Please design the plate that closes the base of a bench instrument from below and carries its electronics; 120 a year. Origin on the optical axis, x right, y back; top face z 0, bench 15 mm lower once the feet are loaded.

The casting's opening spans x ±160, y −125 to 245. M4 threads: x ±170, y −120, 60, 240.

On top, all M3:
- power supply, screwed from below: x −133.5 and −56.5, y 52.5 and 157.5
- mains filter: x −8, y 110 and 170
- board standoffs with 6 mm studs: x −20, 40, 130 at y −80 and 10; x 40, 140 at y 70 and 150
- cable ties: (−151, 140), (−151, 60), (−100, 25), (−36, 150), (−42, 210), (22, 70), (22, 140)

An M4 earth stud stands at (−125, 222). About 35 W must leave without a fan. Parts weigh under 2 kg. Nothing may stand out below.

Thread length sets the thickness. The standoffs' studs are 6 mm long, so a 6 mm plate holds them fully and needs no nuts beneath. It also leaves 9 mm of air above the bench.

The sheet is 5052-H32, anodised black. Outline and slots are laser-cut, and the screw holes follow in a drilling jig. At 360 x 403 mm it overlaps the opening by 16 to 20 mm all round, enough for the M4 screws. These and the supply's screws are countersunk from below, so the underside stays flat.

For the heat there are two groups of eight slots, each 6 x 60 mm, about 56 cm² in all. One group lies front left and the other rear right, both clear of the boards and the supply. But both lie at the bottom, and the casting has no opening higher up, so the warm air stays above them and little of the heat leaves this way. The casting's walls must carry it: with about 0.3 m² round the base, and 5 W/m²K from the air inside to the air outside, 35 W keep the inside 35 / (0.3 x 5) = 23 K above the room. In a room at 35 °C that makes 58 °C, and the supply and the boards must be rated for their load at that. Webs of 8 mm remain between the slots.

The part in FreeCAD (millimetres):

```python
"""Floor plate. Closes the base and carries the electronics; its top lies on z = 0."""

import FreeCAD as App
import Part
from FreeCAD import Vector

CLEARANCE = {2: 2.4, 2.5: 2.9, 3: 3.4, 4: 4.5, 5: 5.5, 6: 6.6, 8: 9}
SUNK_HEAD = 2.24  # countersunk head over thread
HATCH_Y = (-125, 245)
FLOOR_PLATE_X, FLOOR_PLATE_Y, FLOOR_PLATE_T = 180, (-141, 262), 6
FLOOR_SCREWS = (170, (-120, 60, 240))
SUPPLY_AT = (-95, 105)
SUPPLY_HOLES = (52.5, 38.5)
FILTER_AT = (-8, 140)
FILTER_HOLES = 30
EARTH_AT = (-125, 222)
FLOOR_TIES = {"supply rear": (-151, 140, 90), "supply side": (-151, 60, 90), "supply front": (-100, 25, 0), "filter": (-36, 150, 90), "mains": (-42, 210, 0),
              "aisle front": (22, 70, 90), "aisle rear": (22, 140, 90)}  # x, y and heading
CONTROLLER, CONTROLLER_AT, DRIVER, DRIVER_AT = (160, 100), (55, -35), (110, 90), (90, 110)
BOARD_MARGIN = 5
MIDDLE_POST_X = -15  # two further standoffs bear the controller where its plugs are pushed in


def both(*values):
    """Each value to either side of zero."""
    return [side * v for v in values for side in (-1, 1)]


def grid(xs, ys, zs):
    """Every point of these coordinates; each is a number or several."""
    xs, ys, zs = ([v] if isinstance(v, (int, float)) else v for v in (xs, ys, zs))
    return [Vector(x, y, z) for x in xs for y in ys for z in zs]


def row(middle, pitch, count):
    return [middle + (k - (count - 1) / 2) * pitch for k in range(count)]


def shifted(points, by):
    return [p + by for p in points]


def bore(points, d, depth):
    return [Part.makeCylinder(d / 2, depth, p) for p in points]


def countersink(points, m, depth):
    heads = [Part.makeCone(SUNK_HEAD * m / 2, m / 2, (SUNK_HEAD - 1) * m / 2, p) for p in points]
    return bore(points, CLEARANCE[m], depth) + heads


def slot(middle, length, width, depth):
    """A slot along y, with round ends."""
    r = width / 2
    y = length / 2 - r
    a, b, c, d = (middle + Vector(*p) for p in ((r, -y, 0), (r, y, 0), (-r, y, 0), (-r, -y, 0)))
    outline = Part.Wire([
        Part.LineSegment(a, b).toShape(),
        Part.Arc(b, middle + Vector(0, y + r, 0), c).toShape(),
        Part.LineSegment(c, d).toShape(),
        Part.Arc(d, middle + Vector(0, -y - r, 0), a).toShape(),
    ])
    return Part.Face(outline).extrude(Vector(0, 0, depth))


def board_holes(size, z=0):
    return grid(both(size[0] / 2 - BOARD_MARGIN), both(size[1] / 2 - BOARD_MARGIN), z)


FLOOR_SPOTS = grid(both(FLOOR_SCREWS[0]), FLOOR_SCREWS[1], 0)
SUPPLY_SPOTS = grid(row(SUPPLY_AT[0], 2 * SUPPLY_HOLES[1], 2), row(SUPPLY_AT[1], 2 * SUPPLY_HOLES[0], 2), 0)
FILTER_SPOTS = grid(FILTER_AT[0], row(FILTER_AT[1], 2 * FILTER_HOLES, 2), 0)
MIDDLE_POSTS = grid(MIDDLE_POST_X, both(CONTROLLER[1] / 2 - BOARD_MARGIN), 0)
STANDOFF_SPOTS = [*shifted(board_holes(CONTROLLER) + MIDDLE_POSTS, Vector(*CONTROLLER_AT, 0)), *shifted(board_holes(DRIVER), Vector(*DRIVER_AT, 0))]
FLOOR_TIE_SPOTS = [Vector(x, y, 0) for x, y, _ in FLOOR_TIES.values()]

under = Vector(0, 0, -FLOOR_PLATE_T)
plate = Part.makeBox(2 * FLOOR_PLATE_X, FLOOR_PLATE_Y[1] - FLOOR_PLATE_Y[0], FLOOR_PLATE_T, Vector(-FLOOR_PLATE_X, FLOOR_PLATE_Y[0], -FLOOR_PLATE_T))
plate = plate.makeFillet(12, [e for e in plate.Edges if e.BoundBox.ZLength > FLOOR_PLATE_T / 2])

cuts = countersink(shifted(FLOOR_SPOTS, under), 4, FLOOR_PLATE_T)
cuts += bore([Vector(*EARTH_AT, 0) + under], 4, FLOOR_PLATE_T)
cuts += countersink(shifted(SUPPLY_SPOTS, under), 3, FLOOR_PLATE_T)
cuts += bore(shifted(STANDOFF_SPOTS + FILTER_SPOTS + FLOOR_TIE_SPOTS, under), 3, FLOOR_PLATE_T)
# air slots
for x, y in ((SUPPLY_AT[0], CONTROLLER_AT[1]), (DRIVER_AT[0], HATCH_Y[1] - 42)):
    cuts += [slot(p, 60, 6, FLOOR_PLATE_T) for p in grid(row(x, 14, 8), y, -FLOOR_PLATE_T)]

result = plate.cut(cuts)
Part.show(result)
```
